Inside each glazed door of a nitrogen cabinet, a frame must hold the magnetic gasket flat and at the right height, so that closing the door squeezes it evenly from 10 to 8 mm. The door is a pan measuring 596.5 x 528 mm inside, and the gasket's seat has to lie 19 mm above the inner face of its skin; the gasket measures 580 x 500 mm outside, is centred 4 mm from the door's centre toward the handle, and grips an edge 16 mm inside its outline with a 1 mm groove. The glazing channels cover a 460 mm square centred 29 mm toward the hinge and must stay reachable for changing a pane, and 1,800 frames are needed a year.

What matters here is a flat land at a fixed height. I laser-cut the frame from 1 mm DC01, which fits the gasket's groove, and fold a 6 mm flange round the outside to keep the land straight.

Four feet, each 20 mm wide, carry on from the flanges down to the door's skin. They set the land at 19 mm without any measuring, before the frame is welded in. Its outside is 595.3 x 526.8 mm, which leaves 0.6 mm a side to drop it into the pan.

The opening is 548 x 468 mm and is shifted 4 mm toward the handle with the gasket, so its edge lies exactly where the gasket grips. The land that remains is 20 to 29 mm wide. Above and below, the opening clears the glazing channels by 4 mm, so a pane can be changed with the frame in place. Frame and door are coated together. The 0.6 mm gap round the frame lies outside the gasket, and left open it would leak nitrogen through some 13 cm² a door. So after coating I have the seam between frame and pan filled all round, over the welds too, with a silicone-free sealant, as silicone's vapour can spoil electronics stored in the cabinet. The program doesn't draw the sealant.

CAD program (build123d, mm):

```python
"""Seal frame. The land for the gasket. The brake can't return so wide a lip on the door itself.
It is drawn land down: the gasket's seat is z = 0, the door's skin lies at z = 19, and the handle is toward -x."""

from build123d import *

T = 1
BEND_R, RELIEF = 0.8, 2.5 * T  # inside radius, in thicknesses; from a bend's outer face to the end of its relief
WIDTH = 1200
DOOR_T = 20
HALF = WIDTH / 2
TIER = 545
CENTRE_GAP, TIER_GAP, FRAME_PLAY = 3, 15, 0.6
DOOR_W, DOOR_H = HALF - CENTRE_GAP / 2, TIER - TIER_GAP
SEAL_W = 12
SEAL_X = -4
SEAL_L = 580
SEAL_S = 500
SEAL_FOOT = 4


def section(*points, t=T, bend=BEND_R):
    """Folded sheet seen end-on. The points follow one face, and the metal lies to their left."""
    points = [Vector(p) for p in points]
    left = [Vector(0, 0, 1).cross(b - a).normalized() for a, b in zip(points, points[1:])]
    middle = [p + (a + b) / (1 + a.dot(b)) * t / 2 for p, a, b in zip(points, left[:1] + left, left + left[-1:])]
    with BuildSketch() as profile:
        with BuildLine():
            FilletPolyline(*middle, radius=(bend + 0.5) * t)
        trace(line_width=t)
    return profile.sketch


def channel(w, h, lip=0, t=T):
    """A U, or with lips a C, standing on its back."""
    points = [(-w / 2, h), (-w / 2, 0), (w / 2, 0), (w / 2, h)]
    return section((lip - w / 2, h), *points, (w / 2 - lip, h), t=t) if lip else section(*points, t=t)


def tray(w, d, h, lip=0):
    """Four flanges folded up from z = 0, those at the ends of w with a lip. The corners are relieved; the welds that shut them aren't drawn"""
    with BuildPart() as part:
        for plane, profile, along in ((Plane.XZ, channel(w, h, lip), d), (Plane.YZ, channel(d, h), w)):
            with BuildSketch(plane):
                add(profile)
            extrude(amount=along / 2 - RELIEF, both=True)
        with BuildSketch(Plane.XY.offset(RELIEF)):  # between the reliefs the flanges nearly meet
            Rectangle(w, d)
            Rectangle(w - 2 * T, d - 2 * T, mode=Mode.SUBTRACT)
            with GridLocations(w, d, 2, 2):
                Rectangle(2.4 * T, 2.4 * T, mode=Mode.SUBTRACT)
        extrude(amount=h - (2 if lip else 1) * RELIEF)
    return part.part


w, h, flange = DOOR_W - 2 * (T + FRAME_PLAY), DOOR_H - 2 * (T + FRAME_PLAY), 6  # sealant fills the play all round after coating; it isn't drawn
with BuildPart() as frame:
    add(tray(w, h, flange))
    with BuildSketch(Plane.XY.offset(flange)), GridLocations(w - T, h - 100, 2, 2):  # four feet stand on the door's skin, and set its height
        Rectangle(T, 20)
    extrude(amount=DOOR_T - T - flange)
    with BuildSketch(), Locations((SEAL_X, 0)):
        RectangleRounded(SEAL_L - 2 * (SEAL_W + SEAL_FOOT), SEAL_S - 2 * (SEAL_W + SEAL_FOOT), 0.5)
    extrude(amount=T, mode=Mode.SUBTRACT)

result = frame.part
```
